- Closes the vacuum pockets of a suction plate, 264 x 244 mm, on a robot hand. A foam gasket lies between, with a steel washer at each screw that limits its squeeze.
- Datum: rear edge and centre line. M6 threads in the plate: at 7.5, 66, 132, 198 and 256.5 mm, each on the centre line and 111 mm to both sides.
- It carries four valves at 33, 99, 165 and 231 mm, 75 mm off centre. Each has a 12 mm port, an O-ring in its base and two M5 screws, whose thread lock also seals their holes.
- It carries four vacuum sensors, G1/4 with 9 mm of thread, at the same stations, 80 mm off on the other side.
- An 8 mm sensor passes through at 132 mm, 62 mm off centre on the valves' side.
- A cylinder's foot stands on the centre line, under the heads of the M6 screws from 66 to 256.5 mm. Its eye, at 231 mm and 72 mm above the lid, brings 2.2 kN along the lid.
- Side plates are screwed against the suction plate's long sides, 122 mm off centre, and stand up past the lid.
- Vacuum 60 kPa; 50 a year.

Vacuum hardly loads this plate: across a 46 mm pocket, 60 kPa gives under 3 MPa. The threads set its thickness. At 6.35 mm, the M5 valve screws get about seven turns and the G1/4 sensors almost five, with the sensors' ends reaching harmlessly into the pockets.

A flat plate of 6061-T6 is enough, since the valves bring their own O-ring grooves. The outline is cut by laser; ports, clearance holes and threads are then drilled and tapped in a jig, so that they line up with the pockets below.

All fifteen M6 holes lie over solid walls. Each screw clamps lid, washer and plate metal to metal, so the cylinder's 2.2 kN goes through the washers and not the foam. At 72 mm above the lid it also tilts the foot by 158 N m. That is about 2.7 kN at each of the two screws beside the eye, 58.5 mm apart, well under an M6 screw's preload of some 9 kN. The lid is painted, but its threads, both faces round the M6 holes and the whole strip under the cylinder's foot stay bare, since paint there would creep and slacken the screws.

The lid is 242 mm wide, 1 mm less than the suction plate on each side. At 244 mm it would have no clearance to the side plates: some 0.2 mm of the laser's tolerance, 0.1 mm of paint and 0.3 mm of play in the M6 holes could make it stand 0.6 mm proud and hold them off the suction plate. The 0.4 mm that is left covers the jig's error.

CAD program (FreeCAD, mm):

```python
"""Main lid."""

import FreeCAD as App
import Part
from FreeCAD import Vector


def corners(w, h, u=0, v=0):
    return [(u + i * w / 2, v + j * h / 2) for i, j in ((1, 1), (-1, 1), (-1, -1), (1, -1))]


CLEAR = {3: 3.4, 4: 4.5, 5: 5.5, 6: 6.6, 8: 9, 10: 11, 12: 13.5, 16: 17.5, 20: 22}


def bores(spots, d, depth):
    """Through holes of diameter d at spots (x, y)."""
    return [Part.makeCylinder(d / 2, depth + 2, Vector(x, y, -1)) for x, y in spots]


CUP_THREAD = 13.16  # 13.16 is G1/4
ROW_PITCH = 66
CUP_PITCH = 62
GRIP_W = 244  # of the suction plate, between the side plates
SIDE_GAP = 1  # from the lid's long edges to the side plates
LID_T = 6.35
MAIN_ROWS = 4
EDGE_Y, VALVE_Y, SENSOR_Y = 111, -75, 80
VALVE_BORE = 12
VALVE_HOLES = corners(26, 30)[::2]  # the valves are flanged on their lids
CARTON_SENSOR_SPOT = (2 * ROW_PITCH, -CUP_PITCH)
CARTON_SENSOR_HOLE = 8.5


def zones(rows):
    return [ROW_PITCH * (k + 0.5) for k in range(rows)]


def webs(rows):
    return [7.5, *(ROW_PITCH * k for k in range(1, rows)), ROW_PITCH * rows - 7.5]


def lid_spots(rows):
    return [(x, y) for x in webs(rows) for y in (-EDGE_Y, 0, EDGE_Y)]


def lid_plate(rows):
    """Narrower than the suction plate, so that the lid can't hold the side plates off it."""
    width = GRIP_W - 2 * SIDE_GAP
    plate = Part.makeBox(ROW_PITCH * rows, width, LID_T, Vector(0, -width / 2, 0))
    upright = [e for e in plate.Edges if abs(e.BoundBox.ZLength - LID_T) < 0.01]
    return plate.makeFillet(4, upright)


valve_spots = [(x, VALVE_Y) for x in zones(MAIN_ROWS)]
holes = {
    "screws": bores(lid_spots(MAIN_ROWS), CLEAR[6], LID_T),
    "sensors": bores([(x, SENSOR_Y) for x in zones(MAIN_ROWS)], CUP_THREAD, LID_T),
    "valves": bores(valve_spots, VALVE_BORE, LID_T),
    "valve screws": bores([(x + u, y + v) for x, y in valve_spots for u, v in VALVE_HOLES], 5, LID_T),
    "carton sensor": bores([CARTON_SENSOR_SPOT], CARTON_SENSOR_HOLE, LID_T),
}

plate = lid_plate(MAIN_ROWS)
result = plate.cut([hole for group in holes.values() for hole in group])
Part.show(result)
```
